The drill head of a mini press needs a carrier for its motor, sliding on two guide rods. From the spindle axis, x towards the column: the gearmotor stands on top, with a 10 x 12 mm face, a 4 mm boss 0.8 mm high and M1.6 threads at y ±4.5 in a plate 1 mm thick, for screws 4 mm long. Two guide sleeves below, at x 39, y ±7.5, have 5 mm spigots and take 1.7 mm screws 5 mm before and behind. Two spacers hang below at x 28.5, y ±7.5, each on a 1.7 mm screw. Drilling lifts with 10 N at the spindle; the spacers pull down with 19 N, and the return springs under the sleeves and friction on the rods make up the difference. From x 43.5 the column leaves an opening 22 mm wide. The feed arm that pulls the spacers down is a 3 mm plate at y 0, pivoted at x 55; at full depth its rim reaches forward to x 47.4 at the carrier's height. 5,000 a year.

The motor's screws settle the thickness: 4 mm less the 1 mm thread leaves 3 mm. Laser-cut 3 mm plywood fits, and it is light on the return springs.

The arm is 25 mm wide and starts 8.5 mm ahead of the spindle. At x 43 it narrows to a 21 mm tail, which runs in the column's opening with 0.5 mm on each side. The tail is needed because the rear sleeve screws sit at x 44.

The two sleeve holes matter most. If their pitch differs from the rods', the head binds. They are 5.0 mm, drilled in a jig at the rods' pitch, and hold the spigots without play. The screw holes are looser, 1.9 mm and 1.8 mm, so they do not compete. The motor's boss has 4.2 mm.

Bending peaks at the spacers: 10 N x 28.5 mm on 21.2 mm of width gives 9 MPa. Plywood carries that easily along its face grain, but across it a thin three-ply sheet breaks at little more than 10 MPa, so the arm must be cut with the face grain along x.

The model, in build123d:

```python
"""Motor arm. Its origin is on the spindle, at the arm's underside; the x positions in the constants count from 33 mm ahead of the spindle. The sleeves' spigots fit their holes without play, which sets them at the pitch of the rods."""

from build123d import *

PLY = 3  # sanded laser ply
SPINDLE_X = 33
ROD_X = 72
ROD_Y = 7.5
ARM_W = 25
ARM_FRONT = 24.5
ARM_R = 2
TAIL_W, TAIL_FROM, TAIL_END = 21, 76, 79.5  # the tail runs in the column's opening
RELIEF_W, RELIEF_D = 5, 1.5  # clears the feed arm at full depth
SLEEVE_D = 5
EAR_PITCH = 10
SPACER_X = 61.5
SCREW_HOLE = 1.9
BOSS_HOLE = 4.2
MOTOR_PITCH = 9
MOTOR_SCREW_HOLE = 1.8
BOTH = (-1, 1)

with BuildPart() as arm:
    with BuildSketch() as outline:
        with Locations((ARM_FRONT - SPINDLE_X, 0)):
            Rectangle(TAIL_FROM - ARM_FRONT, ARM_W, align=(Align.MIN, Align.CENTER))
            Rectangle(TAIL_END - ARM_FRONT, TAIL_W, align=(Align.MIN, Align.CENTER))
        ends = outline.vertices().group_by(Axis.X)
        fillet(ends[0] + ends[-1], ARM_R)
        Circle(BOSS_HOLE / 2, mode=Mode.SUBTRACT)
        with Locations((TAIL_END - SPINDLE_X, 0)):
            RectangleRounded(2 * RELIEF_D, RELIEF_W, 1, mode=Mode.SUBTRACT)
        with GridLocations(0, MOTOR_PITCH, 1, 2):
            Circle(MOTOR_SCREW_HOLE / 2, mode=Mode.SUBTRACT)
        with Locations(*[(ROD_X - SPINDLE_X, s * ROD_Y) for s in BOTH]):
            Circle(SLEEVE_D / 2, mode=Mode.SUBTRACT)
            with Locations((SPACER_X - ROD_X, 0), (-EAR_PITCH / 2, 0), (EAR_PITCH / 2, 0)):
                Circle(SCREW_HOLE / 2, mode=Mode.SUBTRACT)
    extrude(amount=PLY)

result = arm.part
```
